Job: link the two rear wheel supports of a rover under its side rails. All heights are from the rear axle line, and widths from the rover's middle.

- The rails, 40 mm wide and centred at ±100 mm, rest on it with their undersides 80 mm up, and are joined to it permanently.
- The wheel supports are 5 mm plates whose inner faces stand at ±140 mm. Their tops are 48 mm wide and reach 84 mm up. They are joined permanently to the ends, all round.
- Below it pass the gear motors' barrels, whose tops are 43 mm up.
- Each wheel can bring in 35 N m of bending in the upright cross plane, and 14 N m of torque about the axle line.
- The part is coated in an oven after joining, and works in wet surroundings.

Twenty are needed a year.

Between motor barrels and rails there are 37 mm of height. A 40 mm square tube won't go in, so I lay a 40 x 25 mm steel tube flat, which leaves 12 mm over the barrels. Sawn stock is enough: the ends are square.

With a 2 mm wall the section modulus is about 1,820 mm³, so 35 N m gives about 19 MPa. Torque adds 14,000/(2 × 38 × 23 × 2) = 4 MPa. Both are low for S235, and the wall suits welding.

The length is 280 mm, from plate to plate. The 40 mm width leaves 4 mm of each support standing out at front and back, a ledge for the weld. The plates close the tube completely, so trapped air would blow through the last of the seam and press on it again in the oven. One 4 mm vent in the middle of the underside lets it out, and drains the tube.

The part in OpenSCAD (millimetres):

```openscad
// Axle tube. It lies across under the rails; the wheel supports (HANGER) close its ends.
//
// The origin is the tube's middle, 67.5 mm above the rear axle line; x runs across the rover and z up.

$fn = 96;

HANGER_X = 145;
HANGER_T = 5;
TUBE = 40;
TUBE_WALL = 2;
TUBE_R = 4;
AXLE_TUBE_H = 25;
VENT_D = 4;
AXLE_TUBE_L = 2 * (HANGER_X - HANGER_T);
THROUGH_WALL = TUBE_WALL + 3;
eps = 0.01;

module rounded_rectangle(width, height, r) {
    offset(r = r)
        square([width - 2 * r, height - 2 * r], center = true);
}

module tube_profile(width, height, wall, r) {
    difference() {
        rounded_rectangle(width, height, r);
        rounded_rectangle(width - 2 * wall, height - 2 * wall, r - wall);
    }
}

difference() {
    rotate([90, 0, 90])
        linear_extrude(height = AXLE_TUBE_L, center = true)
            tube_profile(TUBE, AXLE_TUBE_H, TUBE_WALL, TUBE_R);

    // vent through the bottom wall
    translate([0, 0, -AXLE_TUBE_H / 2 - eps])
        cylinder(d = VENT_D, h = THROUGH_WALL + eps);
}
```
